- A phase conductor, 800 A at 50 Hz, through a busway section that steps 500 mm sideways.
- Datum: the section's centre; x along the middle leg.
- Route: in the middle leg the bar's centre lies at y = 3.5. The end legs run to -y at x = -253.5 and to +y at x = 246.5.
- Contacts: 55 mm high, 6 mm thick, on edge, centred at x = -258.5 and 241.5 with tips at y = ±492. The last 48 mm is bare and straight, and is pushed between splice plates that press on both faces.
- The housing ends at y = ±390; the bar may spread only beyond it.
- Neighbouring bars follow the same steps at 7 mm pitch. Each has 0.5 mm of insulation, taped by hand at the elbows.
- Loss: at most 63 W hot, a third of the section's 190 W, with the bar near 80 °C.
- Needed: 2,000 a year, two per section, the second turned half round.

A joint at each elbow would add contacts that heat up inside a closed housing, so one length of flat copper is sawn and bent. ETP copper has the low resistance that the loss limit needs.

The contact section, 55 x 6 mm, runs right through. With 1.5 mm corner radii it has 328 mm², so 1.48 m has 0.0172 x 1.48 / 328 = 0.078 mΩ. At 800 A that loses 50 W cold and about 62 W at 80 °C, against 63 W allowed. The rounded corners also spare the insulation.

Both elbows bend across the 6 mm thickness, at 10 mm radius to the middle and 500 mm apart. Neighbours can use the same tool and stop. At 7 mm pitch, equal radii leave 7 x √2 - 6 = 3.9 mm between bars in the elbows, which is room for the tape.

Between 396 and 432 mm from the centre line of the middle leg, each end moves 5 mm outward to its contact position. It is straight again before the bare part starts at 444 mm.

Bevels 1 mm deep on both faces lead the tips between the splice plates. The contacts are silvered.

The part in OpenSCAD (millimetres):

```openscad
// Inner bar.

$fn = 96;

OFFSET = 500;
CORNER = OFFSET / 2;
BAR_THICK = 6;
BAR_HIGH = 55;
BAR_EDGE_R = 1.5;
BAR_TIP = 492;
LEAD_IN = 1;  // on both faces of each tip
LEAD_ANGLE = 30;
END_PITCH = 17;
SPLAY_FROM = 396;
SPLAY_TO = 432;
SPLAY_R = 19;
FILM = 0.5;  // two layers of 0.25
ELBOW_R = 10;  // to each bar's middle; with one radius the bars stand 3.9 apart in the elbows, which is room for their tape
STACK_PITCH = BAR_THICK + 2 * FILM;
INNER_BAR = 0.5;
eps = 0.01;

// Corners of a layer, from the near end to the far.
// ends: [along, left] of its points on each leg, outward.
function layer_path(left, ends) = concat(
    [for (i = [len(ends) - 1 : -1 : 0]) [-CORNER - ends[i][1], -ends[i][0]]],
    [[-CORNER - left, left], [CORNER - left, left]],
    [for (end = ends) [CORNER - end[1], end[0]]]
);

function bar_path(place, tip = BAR_TIP) =
    let (tight = place * STACK_PITCH, spread = place * END_PITCH)
    layer_path(tight, [[SPLAY_FROM, tight], [SPLAY_TO, spread], [tip, spread]]);

// The bar's section, counterclockwise: [left, up].
function bar_section() = [
    for (q = [0 : 3], k = [0 : $fn / 4])
        let (
            a = 90 * q + 360 * k / $fn,
            sx = (q == 0 || q == 3) ? 1 : -1,
            sy = q < 2 ? 1 : -1
        )
        [sx * (BAR_THICK / 2 - BAR_EDGE_R) + BAR_EDGE_R * cos(a),
         sy * (BAR_HIGH / 2 - BAR_EDGE_R) + BAR_EDGE_R * sin(a)]
];

function heading(from, to) = atan2(to[1] - from[1], to[0] - from[0]);
function leftward(angle) = [-sin(angle), cos(angle)];

// Stations [point, heading] around the bend at corner i.
function bend(corners, radii, i) =
    let (
        a = heading(corners[i - 1], corners[i]),
        turn = heading(corners[i], corners[i + 1]) - a,
        r = sign(turn) * radii[i - 1],
        steps = ceil(abs(turn) * $fn / 360),
        start = corners[i] - r * tan(turn / 2) * [cos(a), sin(a)],
        centre = start + r * leftward(a)
    )
    [for (k = [0 : steps])
        let (b = a + turn * k / steps)
        [centre - r * leftward(b), b]];

// A section on edge, led along a level path.
module swept(section, corners, radii) {
    last = len(corners) - 1;
    stations = concat(
        [[corners[0], heading(corners[0], corners[1])]],
        [for (i = [1 : last - 1]) each bend(corners, radii, i)],
        [[corners[last], heading(corners[last - 1], corners[last])]]
    );
    n = len(section);
    m = len(stations);
    points = [
        for (s = stations, p = section)
            let (xy = s[0] + p[0] * leftward(s[1]))
            [xy[0], xy[1], p[1]]
    ];
    sides = [
        for (i = [0 : m - 2], j = [0 : n - 1])
            let (
                next = (j + 1) % n,
                a = (i + 1) * n + j,
                b = (i + 1) * n + next,
                c = i * n + next,
                d = i * n + j
            )
            each [[a, b, c], [a, c, d]]
    ];
    near_end = [for (j = [0 : n - 1]) j];
    far_end = [for (j = [n - 1 : -1 : 0]) (m - 1) * n + j];
    polyhedron(points, concat([near_end], sides, [far_end]), convexity = 6);
}

// Cutter for the lead-in on both faces of a tip that starts at y = 0.
module lead_in() {
    face = BAR_THICK / 2;
    long = LEAD_IN / tan(LEAD_ANGLE);
    linear_extrude(2 * BAR_HIGH, center = true)
        for (side = [0, 1])
            mirror([side, 0])
                polygon([
                    [face - LEAD_IN - eps * tan(LEAD_ANGLE), -eps],
                    [face + eps, -eps],
                    [face + eps, long + eps / tan(LEAD_ANGLE)]
                ]);
}

place = INNER_BAR;

corners = bar_path(place);
radii = [SPLAY_R, SPLAY_R, ELBOW_R, ELBOW_R, SPLAY_R, SPLAY_R];

difference() {
    swept(bar_section(), corners, radii);
    translate(corners[0])
        lead_in();
    translate(corners[len(corners) - 1])
        rotate(180)
            lead_in();
}
```
